The forearm of a welding robot rolls on a hollow steel shaft, and its cables leave through the back of a greased gear room. This part extends the shaft's bore through that room and keeps grease off the cables. The shaft has a 70 mm bore, 30.8 mm deep, ending at a shoulder beyond which the bore is 66. From that shoulder, a 70 x 85 x 8 lip seal in the fixed housing sits at 66 to 74 mm, and the housing ends at 80. A rubber end grommet for 70 mm tube must fit on the free end. Inside run a 48.3 mm tube and, round it, leads up to 6 mm thick. The part turns with the shaft, ±170° at up to 420°/s. 400 are made a year.

Between a 70 mm seal and a 48.3 mm tube there is little room, so the wall has to be thin. I turn the sleeve from 6061-T6 tube, 69.96 outside and 66 inside. The leads get a ring 8.8 mm wide, and the bore runs on flush from the shaft's 66 mm with no step to rub on.

It is bonded into the shaft against the shoulder. The 0.04 mm of play suits retaining compound, and 30.8 mm of length gives some 6,700 mm² of bond for a part that carries only seal friction.

The length is 90 mm: through the seal, and 10 mm out of the housing for the grommet to grip. Bare aluminium would wear under the lip, so the running surface is hard anodised. All four end corners are chamfered by 0.5. That is short for a lip seal, so a fitting cone guides the sleeve through it.

The model, in FreeCAD:

```python
"""J4 cable sleeve, drawn along z: the end against the shaft's shoulder is at z = -170, the free end at z = -80."""

import FreeCAD as App
import Part
from FreeCAD import Vector

PLAY = 0.04
LEAD_IN = 0.5
J4_BORE = 70
J4_SLEEVE_BORE = 66
J4_SLEEVE_X = (-170, -80)


def bush(d, outside, start, end):
    base = Vector(0, 0, start)
    outer = Part.makeCylinder(outside / 2, end - start, base)
    return outer.cut(Part.makeCylinder(d / 2, end - start, base))


def broken(solid):
    """The solid with a lead-in chamfer at its circular edges."""
    return solid.makeChamfer(LEAD_IN, [e for e in solid.Edges if isinstance(e.Curve, Part.Circle)])


J4_SLEEVE = broken(bush(J4_SLEEVE_BORE, J4_BORE - PLAY, *J4_SLEEVE_X))

result = J4_SLEEVE
Part.show(result)
```
